The armour of a combat robot floats on round rubber mounts, 30 mm in diameter, each with an M8 stud 10 mm long. At eight places the mount's axis lies 10 mm outside the side of a steel frame tube, which is 15 mm high, and the mount must sit level with the tube's upper or lower face. This piece joins the two. The worst steady load is an opponent of 100 kg standing over one mount, 981 N along its axis. Eight are needed a year.

The mount hangs only 10 mm off the tube, so a short flat tongue is enough. It is laser-cut from 6 mm S355 and welded along its 30 mm straight edge.

The outer end is a half circle of 15 mm radius round the stud, so the mount's whole free side is backed and nothing sticks out past it. The tongue reaches 25 mm from the tube. At the weld, 981 N x 10 mm bends a 30 x 6 mm section to 55 MPa, which leaves room for knocks. The M8 thread goes right through and gives nearly five turns. It is drilled and tapped after welding, so that heat cannot pull it out of place.

CAD program (CadQuery, mm):

```python
"""Mount lug."""

import cadquery as cq

MOUNT_D = 30
LUG_MOUNT_Y = 180
RAIL_W = 25
RAIL_Y = 145
STOUT = 6
RAIL_OUT = RAIL_Y + RAIL_W
LUG_REACH = LUG_MOUNT_Y - RAIL_OUT

lug = (
    cq.Workplane("XY")
    .moveTo(-MOUNT_D / 2, 0)
    .lineTo(MOUNT_D / 2, 0)
    .lineTo(MOUNT_D / 2, LUG_REACH)
    .threePointArc((0, LUG_REACH + MOUNT_D / 2), (-MOUNT_D / 2, LUG_REACH))
    .close()
    .moveTo(0, LUG_REACH)
    .circle(8 / 2)
    .extrude(STOUT)
)

result = lug
```
